Between the bridge and the tail of a bowed instrument, this piece gathers seven strings, 55 N each, and hands their pull to a 2.8 mm nylon cord that runs over a saddle. Taking the saddle's top at the tail as datum, the bridge's crown is 195 mm ahead and 48 mm up, with the strings 8.5 mm apart on a 43 mm radius. Seven thin wires run underneath, from the datum to 19 mm up at the bridge, and must stay clear. Six strings, up to 1.1 mm thick, end in balls; the treble one hooks to a bought tuner with a 4 mm threaded post, clamped through the piece. It hangs free, held only by strings and cord, and 12 are made a year.

Rosewood, milled and oiled, is dense and resists the cord's pressure. The top is curved to 60 mm radius, so the strings fan out toward the bridge's crown. They are 6.5 mm apart, in 2 mm holes that stop the balls. The seventh hole is 4.1 mm for the tuner.

Around the strings' holes it is 3.5 mm thick, which saves weight; the wires pass about 9 mm below it there. Toward the cord it grows to 5 mm, and at that end it clears the nearest wire by only about 1 mm. The cord crosses the top between two 3.1 mm holes and leaves under the end in rounded seats, bent no tighter than 1.3 mm inside. Above those seats 3.3 mm of wood remains and 8.4 mm behind each hole, so tearing out means roughly 385 / (4 x 8.4 x 3.3) = 3.5 MPa in shear.

The string end is slanted, 18 mm longer on the treble side.

CAD program (FreeCAD, mm):

```python
"""Tailpiece. x runs to the tail, y to the treble side and z up, from the ridge of its top at the cord's end.
In place this origin is 12 mm ahead of the saddle's top at the tail and 8 mm above it, and the piece rises 9.7 degrees toward the bridge."""

import math
import FreeCAD as App
import Part
from FreeCAD import Vector

TAIL_R = 60
TAIL_T = 3.5
TAIL_THICK = [(20, 5), (-20, 5), (-75, TAIL_T), (-140, TAIL_T)]  # x and thickness: it is stouter at the gut
TAIL_L, TAIL_SKEW, TAIL_HALF, TAIL_WAIST, TAIL_TIP = 111, 9, 26.5, 13, 10
TAIL_PITCH, TAIL_SETBACK, TAIL_HOLE, TUNER_POST = 6.5, 8, 2, 4
GUT_SEAT = 3
GUT_HOLE = 3.1
GUT_X = -10
GUT_Y = 4
GUT_OVER, GUT_UNDER, GUT_BEND = 0.9, 4.9, 2.8  # its middle over and under the tailpiece's face, and its bends there
SEVEN = range(-3, 4)


def on_crown(radius, x, y):
    """A place on a crown whose ridge is the x axis, with z square to it."""
    tilt = -math.degrees(math.asin(y / radius))
    turn = App.Placement(Vector(x, 0, -radius), App.Rotation(Vector(1, 0, 0), tilt))
    return turn * App.Placement(Vector(0, 0, radius), App.Rotation())


STRING_HOLES = [on_crown(TAIL_R, TAIL_SETBACK - TAIL_L - TAIL_SKEW * k * TAIL_PITCH / TAIL_HALF, k * TAIL_PITCH) for k in SEVEN]
TAILPIECE_HOLES = [*((place, TAIL_HOLE) for place in STRING_HOLES[:-1]), (STRING_HOLES[-1], TUNER_POST + 0.1)]


def tailpiece_plan():
    z = -TAIL_R / 2
    tip_bass = Vector(0, -TAIL_TIP, z)
    end_bass = Vector(-TAIL_L + TAIL_SKEW, -TAIL_HALF, z)
    end_treble = Vector(-TAIL_L - TAIL_SKEW, TAIL_HALF, z)
    tip_treble = Vector(0, TAIL_TIP, z)
    outline = Part.Wire([
        Part.Arc(tip_bass, Vector(-48, -TAIL_WAIST, z), end_bass).toShape(),
        Part.LineSegment(end_bass, end_treble).toShape(),
        Part.Arc(end_treble, Vector(-48, TAIL_WAIST, z), tip_treble).toShape(),
        Part.LineSegment(tip_treble, tip_bass).toShape(),
    ])
    plan = Part.Face(outline).extrude(Vector(0, 0, TAIL_R))
    upright = [e for e in plan.Edges if e.BoundBox.ZLength > TAIL_R / 2]
    return plan.makeFillet(1.5, upright)


def tailpiece_shell():
    toward_bridge = Vector(-1, 0, 0)
    hollow = [
        Part.Wire(Part.makeCircle(TAIL_R - TAIL_T, Vector(x, 0, TAIL_T - thick - TAIL_R), toward_bridge))
        for x, thick in TAIL_THICK
    ]
    length = TAIL_THICK[0][0] - TAIL_THICK[-1][0] - 2
    crown = Part.makeCylinder(TAIL_R, length, Vector(TAIL_THICK[0][0] - 1, 0, -TAIL_R), toward_bridge)
    return crown.cut(Part.makeLoft(hollow, True, True))


def gut_bend(centre, start, end):
    """A quarter turn of the gut about centre, from the start direction to the end direction."""
    bend = Part.makeTorus(GUT_BEND, GUT_SEAT / 2, Vector(0, 0, 0), Vector(0, 0, 1), 0, 360, 90)
    bend.Placement = App.Placement(centre, App.Rotation(start, end, start.cross(end), "XYZ"))
    return bend


def gut_seat():
    """The gut's way across the tailpiece, down through it and out under its end."""
    r = GUT_SEAT / 2
    inner = GUT_Y - GUT_BEND
    across = Part.makeCylinder(r, 2 * inner, Vector(GUT_X, -inner, GUT_OVER), Vector(0, 1, 0))
    rest = []
    for side in (-1, 1):
        y = side * GUT_Y
        rest += [
            gut_bend(Vector(GUT_X, side * inner, GUT_OVER - GUT_BEND), Vector(0, 0, 1), Vector(0, side, 0)),
            Part.makeCylinder(r, GUT_OVER + GUT_UNDER - 2 * GUT_BEND, Vector(GUT_X, y, GUT_BEND - GUT_UNDER)),
            gut_bend(Vector(GUT_X + GUT_BEND, y, GUT_BEND - GUT_UNDER), Vector(-1, 0, 0), Vector(0, 0, -1)),
            Part.makeCylinder(r, 3 - GUT_X - GUT_BEND, Vector(3, y, -GUT_UNDER), Vector(-1, 0, 0)),
        ]
    return across.multiFuse(rest)


tailpiece = tailpiece_shell().common(tailpiece_plan())
gut_holes = [(App.Placement(Vector(GUT_X, y, 0), App.Rotation()), GUT_HOLE) for y in (-GUT_Y, GUT_Y)]
for place, d in [*TAILPIECE_HOLES, *gut_holes]:
    drill = Part.makeCylinder(d / 2, 4 * TAIL_T, Vector(0, 0, -2 * TAIL_T))
    drill.Placement = place
    tailpiece = tailpiece.cut(drill)

result = tailpiece.cut(gut_seat())
Part.show(result)
```
